On each side of a small kit robot, an upright carries the wheel and its motor. This part braces the upright to the neck wall, 20 mm further in between mid-planes; both are 4.9 mm thick. Take the neck wall's mid-plane and the height midway between its two holes as datum. The holes are 5 mm square (4.96 mm between their gripping crests), at heights of +5 and -5 mm. The upright's front edge, at 20 mm, has 5 mm gaps at the same two heights and a tooth between them.

A pupil may pull the upright outward with 10 N. The joint is pushed together and pulled apart by hand some 50 times, without glue. Nothing may stand out beyond the upright's outer face. The yearly need is 2,000.

The brace has to reach from the far face of one plate to the far face of the other: 20 + 4.9 = 24.9 mm. A square plate of two teeth a side does that. It is routed from solid PVC, 4.9 mm thick.

Both holes in the neck wall are used. I expect each tooth to hold with 10 to 13 N, so a single one would only just resist the 10 N pull, while two give about 20 N and also stop the plate from tilting. At the other end the two teeth fill the upright's gaps, and the upright's own tooth enters the notch between them.

Each tooth measures 5.04 mm over small rounded beads, and its flanks stand clear elsewhere, so the push stays within a hand's strength. Tips are chamfered 0.3 mm to find the hole. The plate is symmetrical and can't be fitted the wrong way round. Its top and bottom teeth and its centre hole stay free.

The model, in CadQuery:

```python
"""Shoulder: the brace between neck wall and upright.

The origin is the plate's middle, 10 mm outward from the neck wall's mid-plane and midway between its two holes. x runs from plate to plate, y up.
"""

import cadquery as cq

CELL = 5  # sheet as sold, tooth, notch and hole
PITCH = 2 * CELL
THICK = 4.9  # toothed plates are skimmed, so that no fit hangs on the sheet's +-0.2
GRIP = 0.02  # a bead's crest stands so far proud of its cell
BEAD_R, BEAD_H = 0.8, 0.1  # across each flank of a tooth
LEAD_IN = 0.3  # chamfer at a tooth's tip
SLOT = CELL - 2 * GRIP  # a notch or hole, from crest to crest
NOTCH_W = SLOT + 2 * BEAD_H
RELIEF_R = 1.2  # the cutter's round relief in inner corners
RELIEF_IN = 0.65  # its centre, from both sides of the corner
UNDERSIDE = cq.Plane(origin=(0, 0, -THICK / 2))


def cutout(w, h, inset_x=RELIEF_IN, inset_y=RELIEF_IN):
    """A rectangular opening with a round relief in each corner."""
    return (
        cq.Workplane(UNDERSIDE)
        .rect(w, h)
        .extrude(THICK)
        .rarray(w - 2 * inset_x, h - 2 * inset_y, 2, 2)
        .circle(RELIEF_R)
        .extrude(THICK)
    )


def lattice_hole():
    """Four round reliefs, and between them four rounded crests that take a tooth either way round."""
    relief = cq.Vector(SLOT / 2 - RELIEF_IN, SLOT / 2 - RELIEF_IN)
    crest_r = (RELIEF_IN ** 2 + relief.y ** 2 - RELIEF_R ** 2) / (2 * (RELIEF_R - RELIEF_IN))
    blend = relief + (cq.Vector(SLOT / 2 + crest_r, 0) - relief).normalized() * RELIEF_R
    far = relief + relief.normalized() * RELIEF_R
    quarter = [(blend.x, -blend.y), (SLOT / 2, 0), (blend.x, blend.y), (far.x, far.y)]
    points = []
    for _ in range(4):
        points += quarter
        quarter = [(-y, x) for x, y in quarter]
    outline = cq.Workplane(UNDERSIDE).moveTo(*points[0])
    for n in range(0, len(points), 2):
        outline = outline.threePointArc(points[n + 1], points[(n + 2) % len(points)])
    return outline.close().extrude(THICK)


def notch(corner=False):
    """The room between two teeth, or at a plate's corner, about the line of their tips. Each flank has a bead and a lead-in."""
    w, h = (THICK + NOTCH_W, THICK + NOTCH_W) if corner else (NOTCH_W, THICK + SLOT)
    room = (
        cutout(w, h, RELIEF_IN + BEAD_H, RELIEF_IN + BEAD_H * corner)
        .polarArray(w / 2, 0, 360, 4 if corner else 2)
        .polygon(4, 2 * LEAD_IN)
        .extrude(THICK)
    )
    beads = (
        cq.Workplane(UNDERSIDE)
        .rarray(w + 2 * (BEAD_R - BEAD_H), THICK, 2, 2)
        .circle(BEAD_R)
        .extrude(THICK)
    )
    room = room.cut(beads)
    if corner:
        room = room.cut(beads.rotate((0, 0, 0), (0, 0, 1), 90))
    return room


def lattice(nx, ny):
    """A plate of nx by ny teeth, with a hole at each place of its grid."""
    w, h = nx * PITCH + THICK, ny * PITCH + THICK
    xs, ys = ([(n - (teeth - 2) / 2) * PITCH for n in range(teeth - 1)] for teeth in (nx, ny))
    corner, gap, square = notch(corner=True), notch(), lattice_hole()
    side_gap = gap.rotate((0, 0, 0), (0, 0, 1), 90)

    plate = cq.Workplane(UNDERSIDE).rect(w, h).extrude(THICK)
    for side in (-1, 1):
        for end in (-1, 1):
            plate = plate.cut(corner.translate((side * w / 2, end * h / 2, 0)))
        for x in xs:
            plate = plate.cut(gap.translate((x, side * h / 2, 0)))
        for y in ys:
            plate = plate.cut(side_gap.translate((side * w / 2, y, 0)))
    for x in xs:
        for y in ys:
            plate = plate.cut(square.translate((x, y, 0)))
    return plate


nx = 2
ny = 2

result = lattice(nx, ny)
```
